Two latches hold the shell of a ray-shaped pool cleaner on its tray; each is also the shell's wingtip and must continue its outer skin, with a 0.5 mm seam. Here x runs fore and aft, y outward from the centreline, z up from the floor. The seam lies at y = 162.5 for 29.5 mm either way, then runs outward at 48°. The tip reaches y = 194, the rim z = 80.5. It turns on a 3 × 50 mm pin along x, knurled to 3.3 mm under its head, at y = 166.5, z = 68, in two tray lugs between 17.2 and 21.2 mm either side of the middle. It must catch on a shell ledge at z = 99, x = −18 to 2, whose outer edge is at y = 168.5, and behind a sprung bead at x = 16 to 20, with its top at z = 99.7 and its inner foot at y = 165.7. A push down on the tip opens it; the lugs' undersides must stop it at 60°. Lifting pulls 45 N through each. Sun, chlorine; 60,000 a year.

The part is outer skin in the sun, so it is moulded in ASA with a 3.4 mm wall that follows the shell's surface.

The catch is a rib 2 mm thick that runs from ear to ear. Its foot lies 0.05 mm above the ledge, just inboard of the bead. Under load the ledge pushes it up at most 2.6 mm inboard of the pin and 31 mm above it. Friction above 2.6/31 = 0.08 therefore keeps it shut, and the bead adds a snap.

Two ears, about 2.3 mm thick at the pin, straddle the lugs. They stand 22.8 mm either side of the middle, and the ledge's middle lies 8 mm to one side, so the nearer ear takes 45 × (22.8 + 8)/45.6 = 30.4 N. On a 3 mm pin that gives 30.4/(2.3 × 3) = 4.4 MPa, which is light. Their holes are 3.05 mm, close enough for a knurled pin to bite.

A lip hangs to z = 58 in front of the lugs. It hides them, and it swings in against their undersides as the stop. Lip and ears lean by 0.6° and the catch by 2°, so that they leave the mould; a slide forms each ear's hole.

The model, in build123d:

```python
"""Latch. The whole wingtip. It turns on a pin in the tray, and its catch slides onto the shell's ledge and snaps behind the bead."""

import math
from functools import cache
from build123d import *

DRAFT = 1
RIB_DRAFT = 0.6
RIB_BLEND = 0.8
LEAD_IN = 0.4
HALF_LENGTH, STERN_LENGTH, HALF_SPAN, PLAN_POWER = 189, 184, 194, 4  # the plan is a full-sided square that stands on a corner
RIM_Z, RIM_R, TOP_Z = 80.5, 5, 185
WALL = 3.4
WING_Z, WING_RISE, WING_LENGTH, WING_POWER, WING_CURVE = 91.5, 43, 180, 3.5, 2.6  # the pillow that forms both wings
HUMP = [(-195, 12, 38), (-135, 32, 37), (-75, 39, 62), (0, 44, 78), (70, 41, 71), (120, 40.5, 54), (146, 42, 38), (170, 42, 33), (195, 42, 33)]  # x, rise, half width
HUMP_POWER, BROW_X, BROW_RUN = 4, 154, 3.2  # the hump's front falls away at the brow
SEAM_Y, SEAM_HALF, SEAM_ANGLE, SEAM_R, SEAM_GAP = 162.5, 29.5, 48, 16, 0.5
STEP_Y = 168.5
STEP_Z = 99
BEAD_W = 2.6
LIP_Y, LIP_T, LIP_Z, LIP_HALF, LIP_SLOPE, LIP_R = 170.6, 2.2, 58, 28.5, 18, 5
PIVOT_Y = 166.5
PIVOT_Z = 68
PIVOT_L = 50
PIVOT_HEAD = (5, 1)
PIVOT_BORE = 3.05
EAR_X = 22.8
EAR_T = 3
EAR_R = 3.4
EAR_L = 12
INSIDE, OUTSIDE = 1, -1


def lean(height, angle=DRAFT):
    return abs(height) * math.tan(math.radians(angle))


def up(z):
    return Plane.XY.offset(z)


def down(z):
    return Plane((0, 0, z), x_dir=(1, 0, 0), z_dir=(0, 0, -1))


def sharp_edges(builder, where=lambda middle: True, way=INSIDE):
    """The sharp inside corners, or the outside edges, whose middles lie there."""
    sides = {}
    for face in builder.faces():
        for edge in face.edges():
            if edge.length > 0.01 and where(edge @ 0.5):
                sides.setdefault(edge, []).append(face.normal_at(edge @ 0.5))
    return [edge for edge, normals in sides.items() if way * normals[0].cross(edge % 0.5).dot(normals[-1]) > 0.3]


def block(length, width, z0, z1, draft=DRAFT, r=0):
    """A rib, pad or pocket, length by width at z0, that narrows toward z1 (widens, with a negative draft)."""
    if draft < 0:
        grown = lean(z1 - z0, -draft)
        return block(length + 2 * grown, width + 2 * grown, z1, z0, -draft, r and r + grown)
    with BuildPart() as pad:
        with BuildSketch(up(z0) if z1 > z0 else down(z0)):
            RectangleRounded(length, width, r) if r else Rectangle(length, width)
        extrude(amount=abs(z1 - z0), taper=draft)
    return pad.part


def turned(profile):
    """A body of revolution about z, from (radius, z) corners."""
    with BuildPart() as body:
        with BuildSketch(Plane.XZ):
            with BuildLine():
                Polyline(*profile, close=True)
            make_face()
        revolve(axis=Axis.Z)
    return body.part


def lead_in(d, z, way):
    """The chamfer of a hole whose mouth is at z, and which runs that way from there."""
    return turned([(0, z - way * 0.1), (d / 2 + LEAD_IN + 0.1, z - way * 0.1), (d / 2 - 0.1, z + way * (LEAD_IN + 0.1)), (0, z + way * (LEAD_IN + 0.1))])


def plan_point(angle, inset=0):
    """The point of the plan at that angle from the nose, inset square to the rim, and the way that the rim faces there."""
    length = HALF_LENGTH if abs(angle) < 90 else STERN_LENGTH
    a, b = math.cos(math.radians(angle)) / length, math.sin(math.radians(angle)) / HALF_SPAN
    r = (((a + b) ** PLAN_POWER + (a - b) ** PLAN_POWER) / 2) ** (-1 / PLAN_POWER)
    p, q = (a + b) ** (PLAN_POWER - 1), (a - b) ** (PLAN_POWER - 1)
    facing = math.atan2((p - q) / HALF_SPAN, (p + q) / length)
    return r * a * length - inset * math.cos(facing), r * b * HALF_SPAN - inset * math.sin(facing), math.degrees(facing)


PLAN_ANGLES = [-180 + 7.5 * k for k in range(48)]


def closed_curve(points):
    return Face(Wire([Edge.make_spline(points, periodic=True, parameters=list(range(len(points) + 1)))]))


def plan(inset, z):
    return closed_curve([(*plan_point(angle, inset)[:2], z) for angle in PLAN_ANGLES])


def plan_prism(inset, z0, z1, draft=DRAFT):
    with BuildPart() as prism:
        loft([plan(inset, z0), plan(inset + lean(z1 - z0, draft), z1)])
    return prism.part


@cache
def hump_line():
    return Edge.make_spline(HUMP, tangents=[(1, 0, 0), (1, 0, 0)], parameters=[row[0] for row in HUMP], scale=False).geom_adaptor()


def crown(x, y):
    """Height of the shell's back: the pillow of the wings and the hump on it."""
    a, b = x / WING_LENGTH, y / HALF_SPAN
    spread = ((abs(a + b) ** WING_POWER + abs(a - b) ** WING_POWER) / 2) ** (1 / WING_POWER)
    _, rise, half = hump_line().Value(x).Coord()
    return WING_Z + WING_RISE * (1 - spread ** WING_CURVE) + rise * math.exp(-abs(y / half) ** HUMP_POWER) / (1 + math.exp((x - BROW_X) / BROW_RUN))


@cache
def under_skin(depth=0):
    """All that lies deeper than depth under the shell's back."""
    def point(x, y):
        z = crown(x, y)
        return Vector(x, y, z) - Vector(z - crown(x + 0.01, y), z - crown(x, y + 0.01), 0.01).normalized() * depth
    along = [*range(-195, -105, 6), *range(-105, 105, 10), *range(105, 135, 5), *range(135, 175, 2), *range(175, 196, 4)]
    across = [*range(0, 60, 4), *range(60, 108, 6), *range(108, 205, 12)]
    back = Face.make_surface_from_array_of_points([[point(x, y) for y in [*(-v for v in across[:0:-1]), *across]] for x in along], tol=0.03, min_deg=3)
    return Solid.extrude(back, (0, 0, -2 * TOP_Z))


@cache
def dome(depth=0):
    """The body of the ray with its rolled rim, depth under the outside."""
    with BuildPart() as body:
        add(plan_prism(depth, RIM_Z, TOP_Z))
        add(under_skin(depth), mode=Mode.INTERSECT)
        fillet([edge for edge in body.edges() if edge.length > HALF_SPAN and (edge @ 0.3).Z > RIM_Z + 1], RIM_R - depth)
    return body.part


def wingtip(grow, z0, z1, draft=DRAFT):
    """What lies outside the seam of the left latch; grow moves the seam inboard."""
    run = HALF_SPAN - SEAM_Y + 20
    with BuildPart() as tip:
        for z in (z0, z1):
            shift = grow + (z - STEP_Z) * lean(1, abs(draft)) * math.copysign(1, draft)
            half = SEAM_HALF + shift * lean(1, SEAM_ANGLE / 2)
            wide = half + run / lean(1, SEAM_ANGLE)
            with BuildSketch(up(z)) as corner:
                Polygon((-half, SEAM_Y - shift), (half, SEAM_Y - shift), (wide, SEAM_Y - shift + run), (-wide, SEAM_Y - shift + run), align=None)
                fillet(corner.vertices().group_by(Axis.Y)[0], SEAM_R + shift)
        loft(ruled=True)
    return tip.part


def latch_plan(past=0):
    """Outside the seam; the core forms the latch's face there."""
    return wingtip(past - SEAM_GAP, LIP_Z - 1, WING_Z + 25, RIB_DRAFT)


EAR_FACE = EAR_X + (EAR_T - 0.9) / 2 + lean(PIVOT_Z + PIVOT_HEAD[0] / 2 - LIP_Z - 0.5, RIB_DRAFT)  # where the head of a latch pin bears


def pivot_mouths(d, face):
    """The lead-ins of a latch pin's holes, at that distance to either side."""
    return [Plane((way * face, PIVOT_Y, PIVOT_Z), z_dir=(way, 0, 0)) * lead_in(d, 0, -1) for way in (1, -1)]


top = WING_Z + 20
with BuildPart() as ear:  # its foot runs out into a gusset behind the lip
    with Locations((0, LIP_Y + 1 - EAR_L / 2)):
        add(block(EAR_T - 0.9, EAR_L, LIP_Z + 0.5, top, -RIB_DRAFT))
    split(bisect_by=Plane((0, PIVOT_Y - EAR_R, PIVOT_Z - EAR_R - 0.6), z_dir=(0, lean(1, 35), 1)))
with BuildPart() as below:  # lip, ears and catch
    with BuildSketch(Plane.XZ.offset(-LIP_Y + 1)) as lip:
        wide = LIP_HALF + lean(top - LIP_Z, LIP_SLOPE)
        Polygon((-LIP_HALF, LIP_Z), (LIP_HALF, LIP_Z), (wide, top), (-wide, top), align=None)
        fillet(lip.vertices().group_by(Axis.Y)[0], LIP_R)
    extrude(amount=-LIP_T - 2)
    with Locations((0, LIP_Y + LIP_T / 2)):
        add(block(HALF_SPAN, LIP_T, LIP_Z, top, -RIB_DRAFT), mode=Mode.INTERSECT)
    with Locations((EAR_X, 0), (-EAR_X, 0)):
        add(ear.part)
    fillet(sharp_edges(below, lambda p: p.Z > PIVOT_Z), RIB_BLEND)
    with Locations((0, STEP_Y - BEAD_W - 1)):
        add(block(2 * EAR_X, 2, STEP_Z + 0.05, top, -2))
with BuildPart() as room:
    add(dome(WALL))
    add(latch_plan(2), mode=Mode.INTERSECT)
    add(below.part, mode=Mode.SUBTRACT)
    fillet(sharp_edges(room, lambda p: p.Z > WING_Z and STEP_Y - 2 * BEAD_W < p.Y < LIP_Y + LIP_T + 1 and abs(p.X) < LIP_HALF + 3, OUTSIDE), RIB_BLEND)
with BuildPart() as latch:
    add(dome())
    add(latch_plan(1), mode=Mode.INTERSECT)
    add(room.part, mode=Mode.SUBTRACT)
    add(below.part.split(up(RIM_Z), Keep.BOTTOM))
    add(latch_plan(), mode=Mode.INTERSECT)
    with Locations((0, PIVOT_Y, PIVOT_Z)):
        Cylinder(PIVOT_BORE / 2, 2 * PIVOT_L, rotation=(0, 90, 0), mode=Mode.SUBTRACT)
    add(pivot_mouths(PIVOT_BORE, EAR_FACE - 0.05), mode=Mode.SUBTRACT)

result = latch.part
```
